- Closes the round recess in the side of a robot's lower arm, over the screws that hold the arm to its joint.
- Datum: the recess's ledge, a flat ring from Ø264 to Ø282 with a low rim outside it.
- In the centre a Ø60 boss lies flush with the ledge and has an M16 thread. A screw with a Ø52 head clamps the cover there.
- Twelve screw heads on a Ø230 circle end 2 mm below the ledge.
- It carries no working load, only dust, weld spatter and the odd knock. It comes off when the screws are checked.
- Quantity: 400 a year.

Ledge and boss lie in one plane, so a flat disc does the job without bends or a rim. It is laser-cut from 3 mm S235 and painted.

At Ø280 it has 1 mm of play all round inside the rim and rests on 8 mm of the ledge. Between boss and ledge the sheet spans 102 mm, with the screw heads 2 mm below it. The single Ø17.5 hole clears the M16 screw, so one screw frees the whole cover, and the disc can go on at any angle and either way up.

The part in CadQuery (millimetres):

```python
"""Shoulder cover."""

import cadquery as cq

CLEARANCE = {3: 3.4, 4: 4.5, 5: 5.5, 6: 6.6, 8: 9, 10: 11, 12: 13.5, 16: 17.5, 20: 24}
SHOULDER_COVER = 280
COVER_SHEET = 3

result = (
    cq.Workplane("XY")
    .circle(SHOULDER_COVER / 2)
    .circle(CLEARANCE[16] / 2)
    .extrude(COVER_SHEET)
)
```
